- Couples a servo's output gear to the shaft of its position sensor. Any play here shows up as hunting.
- Sensor shaft: brass, 3 mm, with two flats 1.4 mm apart over its last 2.7 mm.
- Seat in the gear, open downward: two flats 3.18 mm apart, round ends on a 5 mm circle, 3 mm deep. For the first 1.2 mm the ends widen to a 6.2 mm circle.
- The gear can shift sideways by a few hundredths on its bearing; the sensor should feel as little of it as possible.
- Torque: only the sensor's own friction, through 92° each way.
- 2,000 a year, pushed in by hand.

Two demands pull apart: no play in rotation, yet freedom to shift sideways. The flats take the first and the round ends the second.

Across its flats the key is 3.2 mm for a 3.18 mm seat, and its slot is 1.38 mm for the 1.4 mm shaft, so both sides are 0.02 mm tight. Unfilled nylon gives enough to go together by hand. Lengthwise it is 4.8 mm in a 5 mm seat, which lets it slide 0.1 mm each way along its flats. Across them only the nylon gives.

It is 2.8 mm high, 0.2 mm less than the seat, and its upper edge is chamfered 0.3 mm to find the way in. The mould's gate sits at one round end, at the bottom edge. Its mark then lies in the seat's widened mouth, 0.7 mm clear of the wall, and cannot stop the key from sliding.

CAD program (FreeCAD, mm):

```python
"""Potentiometer key."""

import math

import FreeCAD as App
import Part
from FreeCAD import Vector

RUN_PLAY = 0.03
KEY_D, KEY_FLATS, KEY_H, KEY_GRIP = 4.8, 3.2, 2.8, 0.02  # a push fit on its flats, so that the feedback has no backlash
POT_SHAFT = 3
POT_FLATS = 1.4


def flatted(d, across):
    """A circle with two flats."""
    r, y = d / 2, across / 2
    x = math.sqrt(r**2 - y**2)
    return Part.Face(Part.Wire([
        Part.Arc(Vector(x, -y, 0), Vector(r, 0, 0), Vector(x, y, 0)).toShape(),
        Part.LineSegment(Vector(x, y, 0), Vector(-x, y, 0)).toShape(),
        Part.Arc(Vector(-x, y, 0), Vector(-r, 0, 0), Vector(-x, -y, 0)).toShape(),
        Part.LineSegment(Vector(-x, -y, 0), Vector(x, -y, 0)).toShape(),
    ]))


key = flatted(KEY_D, KEY_FLATS).extrude(Vector(0, 0, KEY_H))
key = key.makeChamfer(0.3, [e for e in key.Edges if e.CenterOfMass.z > KEY_H - 0.01])
key = key.cut(flatted(POT_SHAFT + 2 * RUN_PLAY, POT_FLATS - KEY_GRIP).extrude(Vector(0, 0, KEY_H)))

result = key
Part.show(result)
```
